Both sides of a robot's wrist fork need closing, and I want one cover that fits either side when turned half round the forearm's axis. That makes 3,000 a year.

Zero is the wrist's bending axis at mid-width; x is forward, y outward, z up. The seat is flat at y = 43, from x = -130 to a round front end of 54 mm radius, with M3 threads at (-119, ±45) and (37, ±29). The outside should carry on the fork's shape: 114 high at the rear, 108 at the axis, and 60 from mid-width at most, to line up with the forearm.

On one side there is a belt. Its motor pulley, Ø26, is at x = -94, z = -19, and its outer face lies at y = 54.75. On the other side cables pass. People take hold of the arm here. Dry, dusty shop.

To fit both sides the cover must be symmetrical above and below the forearm's axis, so the screws, the outline and the slight bulge of the side all mirror there. One mould then makes the whole 3,000.

It is an ABS shell 17 mm deep. The pulley sets the wall. The side bulges 3 mm toward y = 60, and with a 2 mm wall the inside lies at about y = 56.1 over the pulley's lower rim. That leaves about 1.35 mm. A 2.5 mm wall would leave only 0.8, too little for tolerances and a hand's push. Even 1.35 mm asks the fitter to set the pulley with a gauge.

Each M3 screw sits in a pocket with a 3 mm floor, open toward the rim, so no head stands out where hands grip. End walls have draft and meet the skin in a 1 mm radius inside.

CAD program (CadQuery, mm):

```python
"""Fork cover."""

import math
import cadquery as cq

DRAFT = 1.3
SEAM = 0.5
CLEAR = 3.4  # M3
CAP_HEAD = 5.5
FOREARM_HALF = 60
FORK_ROOT = -130
FORK_FACE = 43
FORK_ROWS = ((-132.5, -57, 57, FOREARM_HALF, 15, 3), (-65, -55.5, 55.5, FOREARM_HALF, 14, 3), (0, -54, 54, FOREARM_HALF, 12, 3))
EDGE = (FORK_ROOT - 0.2, 80, -80, 80)
SCREWS = ((-119, 45, 90), (-119, -45, -90), (37, 29, 38), (37, -29, -38))
LIFT, WALL = 3, 2
POCKET_ROUND, RUN_OUT = 0.6, 0.9  # round the floor of a screw's pocket; how far the fillets inside run on past the seat


def polar(radius, angle, about=(0, 0)):
    return (about[0] + radius * math.cos(math.radians(angle)), about[1] + radius * math.sin(math.radians(angle)))


def level_plane(level):
    """A workplane that faces +Y at a level, with its x along X. The cover is symmetric about its x."""
    return cq.Workplane(cq.Plane((0, level, 0), (1, 0, 0), (0, 1, 0)))


def eased(rows, count):
    """Rows at even steps, on curves through the given ones that level out at both ends."""
    rates = [[(v - u) / (b[0] - a[0]) for u, v in zip(a, b)] for a, b in zip(rows, rows[1:])]
    level = [1] + [0] * (len(rows[0]) - 1)
    slopes = [level, *([2 * p * q / (p + q) if p * q > 0 else 0 for p, q in zip(a, b)] for a, b in zip(rates, rates[1:])), level]
    for i in range(count + 1):
        s = rows[0][0] + (rows[-1][0] - rows[0][0]) * i / count
        k = max(j for j in range(len(rows) - 1) if rows[j][0] <= s)
        h = rows[k + 1][0] - rows[k][0]
        t = (s - rows[k][0]) / h
        yield [(1 + 2 * t) * (1 - t) ** 2 * a + t * (1 - t) ** 2 * h * p + t * t * (3 - 2 * t) * b + t * t * (t - 1) * h * q
               for a, b, p, q in zip(rows[k], rows[k + 1], slopes[k], slopes[k + 1])]


def half_section(s, middle, edge, half, corner, crown, full):
    """Half a link's section: a face drafted from the parting, two corners, and half of each crowned side."""
    sign, lean = math.copysign(1, edge - middle), math.tan(math.radians(DRAFT))
    a = cq.Vector(abs(edge - middle) - lean * (half - crown - corner), half - crown - corner)
    b = cq.Vector(a.x - corner, half - crown)
    fall = 2 * crown / b.x
    rise = corner * (1 - fall) / (1 - fall * lean)
    knee = (a + b) * (0.5 * (1 - full)) + (a + cq.Vector(-lean * rise, rise)) * full
    spans = [[cq.Vector(abs(edge - middle), 0), a], [a, knee, b], [b, cq.Vector(b.x / 2, half), cq.Vector(0, half)]]
    return [cq.Edge.makeBezier([cq.Vector(middle + sign * p.x, side * p.y, s) for p in span]) for side in (1, -1) for span in spans]


def fork_skin(wall=0):
    """The fork lofted through its rows, with a barrel at the last row. With a wall: the room inside it."""
    halves = [[half_section(s, (lo + hi) / 2, edge, half - wall, max(corner - 0.7 * wall, 2.5), crown, 0.5) for edge in (lo + wall, hi - wall)]
              for s, lo, hi, half, corner, crown in eased(FORK_ROWS, 4)]
    body = cq.Solid.makeLoft([cq.Wire.assembleEdges(a + b) for a, b in halves]).clean()
    s, lo, hi, half = FORK_ROWS[-1][:4]
    middle = (lo + hi) / 2
    spine = cq.Edge.makeLine(cq.Vector(middle, wall - half, s), cq.Vector(middle, half - wall, s))
    profile = cq.Face.makeFromWires(cq.Wire.assembleEdges(halves[-1][1] + [spine]))
    barrel = cq.Solid.revolve(profile, 180, cq.Vector(middle, 0, s), cq.Vector(middle, -1, s)).toSplines(7, 1e-6)
    return cq.Workplane(obj=body.fuse(barrel).moved(cq.Plane((0, 0, 0), (0, 0, 1), (1, 0, 0)).location))


def cover_space(inset, lift):
    """All that lies beyond the cover's seat and within its edge."""
    u0, u1, v0, v1 = EDGE
    return (
        level_plane(FORK_FACE + lift)
        .moveTo((u0 + u1) / 2, (v0 + v1) / 2)
        .rect(u1 - u0 - 2 * inset, v1 - v0 - 2 * inset)
        .extrude(36, taper=DRAFT)
    )


def screw_pockets(wall, lift):
    """The pockets in which the cover's screws lie, open toward its rim. With a wall: the bosses behind them."""
    width = CAP_HEAD + 2 + 2 * wall
    slots = level_plane(FORK_FACE + lift)
    for u, v, turn in SCREWS:
        slots = slots.moveTo(*polar(12, turn, (u, v))).slot2D(width + 24, width, turn)
    pockets = slots.extrude(32, taper=-2)
    return pockets if wall else pockets.faces("<Y").edges().fillet(POCKET_ROUND)


def creases(shape, sharpest=180):
    """The edges at which faces meet at an angle, up to the sharpest."""
    found = []
    for edge in shape.Edges():
        sides = edge.ancestors(shape, "Face").Faces()
        if len(sides) == 2:
            middle = edge.positionAt(0.5)
            angle = sides[0].normalAt(middle).getAngle(sides[1].normalAt(middle))
            if 8 < math.degrees(angle) < sharpest:
                found.append(edge)
    return found


def rounded(room, radius, sharpest=180):
    solid = room.solids().val()
    edges = [edge for edge in creases(solid, sharpest) if edge.positionAt(0.5).y > FORK_FACE + 0.1 - RUN_OUT]
    return cq.Workplane(obj=solid.fillet(radius, edges)) if edges else room


def cover_outside():
    return (
        fork_skin()
        .intersect(cover_space(SEAM, 0), clean=False)
        .cut(screw_pockets(0, LIFT), clean=False)
    )


def cover_inside():
    """The room in the cover. End walls and bosses meet the skin in a radius of half the wall."""
    room = fork_skin(WALL).intersect(cover_space(SEAM + WALL, -RUN_OUT), clean=False)
    room = rounded(room, WALL + 0.5, 55)  # behind the skin's shallow creases
    room = rounded(room, WALL / 2)
    room = room.cut(screw_pockets(0.7 * WALL, -1), clean=False)
    return rounded(room, WALL / 2)


def cover_holes():
    return (
        level_plane(FORK_FACE)
        .pushPoints([(u, v) for u, v, turn in SCREWS])
        .circle((CLEAR + 0.2) / 2)
        .extrude(LIFT, taper=1)
    )


result = cover_outside().cut(cover_inside(), clean=False).cut(cover_holes(), clean=False)
```
